Two wrist motors of a heavy robot drive their shafts through small gears, and one gear design has to serve all six places. Four of them run in pairs at 72 mm centres, 1:1; the other two each drive a wheel at 90 mm centres that turns at two-thirds of their speed. All sit on 25 mm shafts with parallel keys 8 × 7 × 20 mm, sunk 4 mm into the shaft, and run in oil pockets at least 82 mm across. Each gear carries 16 N m steadily and 50 N m at peak, at up to 4,000 rpm, in both directions. We need 6,000 a year, and the gear shop can't grind or lap tooth flanks.

Both centre distances lead to the same pitch circle: 72 mm at 1:1, and 72 against 108 mm at 2:3. Module 2 gives 36 teeth. The 76 mm tip circle leaves at least 3 mm all round in the pocket.

At 50 N m the tooth force is 50 / 0.036 = 1,390 N. With a face 24 mm wide and a form factor of 0.38, the root sees 1,390 / (24 × 2 × 0.38) = 76 N/mm², which is low for 16MnCr5. The surface matters more, so the gear is turned, hobbed, broached and case hardened. The flanks run as hardened; each tooth gap must be cut 0.12 mm wider than half the pitch, to leave room for distortion. That makes the gap 3.26 mm at the pitch circle. A single arc for each flank would only come near the involute: through the flank's ends and a point a third of the way up, it would leave 3.18 mm there, just 0.04 mm over half the pitch, so each flank is drawn as a smooth curve through seven points, 0.8 mm apart in height. The teeth are hobbed and measured as true involutes.

Only the bore is ground afterwards, to 24.96 mm, so that the gear goes on warm and grips without play when the motor reverses. The keyway runs right through for the broach, and 17 mm of steel remains between its corners and the tooth roots.

The part in CadQuery (millimetres):

```python
"""Pinion."""

import math
import cadquery as cq

LEAD_IN = 0.5
SHRINK_FIT = 0.04  # off the bore of a hub that goes on warm
MODULE = 2
GEAR_W = 24
PINION_TEETH = 36
BACKLASH = 0.12
SHAFT_D = 25
KEY_W = 8
KEY_H = 7
KEY_SUNK = 4


def polar(r, angle):
    return r * math.cos(math.radians(angle)), r * math.sin(math.radians(angle))


def keyway_top(d):
    return d / 2 + KEY_H - KEY_SUNK + 0.3


def keyway(d, width):
    return cq.Workplane("XY").box(keyway_top(d), KEY_W, width, centered=(False, True, False))


def half_gap(r, module, teeth):
    """Half the angle of a 20 degree involute tooth gap at radius r, in degrees."""
    pitch_r, pressure = module * teeth / 2, math.radians(20)
    roll = math.acos(min(1, pitch_r * math.cos(pressure) / r))
    return math.degrees((math.pi * module / 2 + BACKLASH) / (2 * pitch_r) + math.tan(roll) - roll - math.tan(pressure) + pressure)


def gear_blank(teeth, d):
    tip, seat = MODULE * (teeth / 2 + 1), (d - SHRINK_FIT) / 2
    return (
        cq.Workplane("XY")
        .circle(tip)
        .circle(seat)
        .extrude(GEAR_W)
        .faces("|Z")
        .edges()
        .chamfer(LEAD_IN)
    )


teeth = PINION_TEETH
d = SHAFT_D

root, tip = MODULE * (teeth / 2 - 1.25), MODULE * (teeth / 2 + 1.15)
radii = [root + (tip - root) * k / 6 for k in range(7)]
left, right = ([polar(r, side * half_gap(r, MODULE, teeth)) for r in radii] for side in (1, -1))

gap = (
    cq.Workplane("XY")
    .workplane(offset=-1)
    .moveTo(*left[0])
    .spline(left[1:], includeCurrent=True)  # a single arc would only come near the involute
    .lineTo(*right[-1])
    .spline(right[-2::-1], includeCurrent=True)
    .close()
    .extrude(GEAR_W + 2)
)
gaps = cq.Compound.makeCompound(
    [gap.rotate((0, 0, 0), (0, 0, 1), (k + 0.5) * 360 / teeth).val() for k in range(teeth)]
)

result = gear_blank(teeth, d).cut(gaps).cut(keyway(d, GEAR_W))
```
